Six M10 screws, in two groups of three, hold a robot's elbow reducer to an aluminium arm. Something must spread the load of each group over the casting.

- Screws: radius 34.5 mm from the joint axis, at −34°, 0° and +34°, each tightened to 40 kN.
- Under each head lies a bonded seal, 16 mm outside, which needs a flat, smooth face.
- The arm has 11 mm holes and a proof stress of 165 MPa.
- The seals must bear 21 mm from the reducer; the cast face lies 22 mm from it. The arm may be milled to let the part in, but 15 mm of casting must remain.
- Free room: radius 22 to 48 mm, up to 70° to each side of the middle screw.
- Oil mist outside, grease inside.
- Two per robot, 300 a year.

Without the part, each 16 mm seal would press on 106 mm² of aluminium round its hole: 40,000/106 = 377 MPa, more than twice the proof stress.

One bent strip under all three screws uses the metal between them as well. It is 22 mm wide and 4 mm thick. Load spreading at 45° from a 16 mm ring reaches 24 mm through that thickness, so a wider strip would add little. About 980 mm² then carries 120 kN, or some 122 MPa. The casting keeps 17 mm.

The plate itself sees the full pressure under the seals, so it is wear steel of 450 HB. It is flat, and laser cutting gives the outline and the three 10.5 mm holes in one step. Round ends let an end mill cut the matching pocket. Paint keeps rust off, with the sealing faces masked.

CAD program (CadQuery, mm):

```python
"""Clamp plate. The joint axis is at x = y = 0 and the middle screw on +x; the seals bear on the face at z = 0, and the reducer lies at z = 21."""

import math
import cadquery as cq

J3_BOLT_R, J3_BOLT_STEP, CLAMP_PLATE, CLAMP_PLATE_WIDE = 34.5, 34, 4, 22


def polar(r, angle, at=(0, 0)):
    return at[0] + r * math.cos(math.radians(angle)), at[1] + r * math.sin(math.radians(angle))


def clamp_plate_outline(wide):
    """A bent strip under three of the reducer's screws."""
    first, middle, last = [polar(J3_BOLT_R, k * J3_BOLT_STEP) for k in (-1, 0, 1)]
    r, half = wide / 2, J3_BOLT_STEP / 2
    inner = (J3_BOLT_R - wide / math.cos(math.radians(half)), 0)  # centre of the inner bend
    return (
        cq.Workplane("XY")
        .moveTo(*polar(r, -half, first))
        .lineTo(*polar(r, -half, middle))
        .threePointArc(polar(r, 0, middle), polar(r, half, middle))
        .lineTo(*polar(r, half, last))
        .threePointArc(polar(r, half + 90, last), polar(r, half + 180, last))
        .lineTo(*polar(r, half, inner))
        .threePointArc(polar(r, 0, inner), polar(r, -half, inner))
        .lineTo(*polar(r, 180 - half, first))
        .threePointArc(polar(r, 270 - half, first), polar(r, -half, first))
        .close()
    )


# let into the arm on liquid gasket and painted over; 40 kN a screw press the casting with 121 MPa
clamp = (
    clamp_plate_outline(CLAMP_PLATE_WIDE)
    .extrude(CLAMP_PLATE)
    .cut(
        cq.Workplane("XY")
        .pushPoints([polar(J3_BOLT_R, k * J3_BOLT_STEP) for k in (-1, 0, 1)])
        .circle(10.5 / 2)
        .extrude(CLAMP_PLATE)
    )
)

result = clamp
```
